A mower's engine stands in the middle of a 3 mm sheet deck and shakes it at 50 Hz. Two ribs across the deck must raise its natural frequency well above that.

- The engine weighs 14.5 kg.
- One rib is welded under the deck ahead of the engine, the other on top of it behind. Both should be the same piece.
- The deck's side skirts have inner faces 530 mm apart or more.
- Below the deck, the cutter's highest part runs 60 mm under the sheet.
- Above it, at the highest cut, lifting arms come down to 26 mm over the sheet, more than 250 mm from the centre line.
- Wet grass, and stones from below.
- 1,000 a year.

Stiffness grows with the cube of depth, so I put the metal on edge: a flat strip of 4.76 mm S235, cut by laser and welded across the deck. In the middle it is 45 mm deep, which leaves 15 mm over the cutter.

Two such ribs, taken as plain beams 520 mm long, give about 5,200 N/mm at the centre. With 14.5 kg on them that is some 95 Hz. The lower ends take some of this away and the deck sheet adds some, so the figure needs a test.

The ends can't keep the full depth, because the lifting arms would strike the upper rib. The edge slopes down between 110 and 145 mm from the middle, to 25 mm, and stays there. A slope rather than a square step avoids a notch. At 520 mm long, the rib stops at least 5 mm short of each skirt. It is symmetrical, so it can be welded on either way round.

CAD program (CadQuery, mm):

```python
"""Deck rib. Stands across the deck: one under it ahead of the engine, and one on it behind, where the belt runs below."""

import cadquery as cq

DECK_T = 3.04
PLATE_T = 4.76
EDGE_BREAK = 0.3  # all cut edges: small blanks are tumbled, long ones brushed; drawn only on the long outlines that a hand meets
DECK_X = 268
RIB_H = 45
RIB_STEP = (110, 145)
RIB_END = 25

half = [(DECK_X - DECK_T - 5, 0), (DECK_X - DECK_T - 5, RIB_END), (RIB_STEP[1], RIB_END), (RIB_STEP[0], RIB_H)]
rib = (
    cq.Workplane("XY")
    .polyline(half + [(-x, y) for x, y in half[::-1]])
    .close()
    .extrude(PLATE_T)
    .faces("|Z")
    .edges()
    .chamfer(EDGE_BREAK)
)

result = rib
```
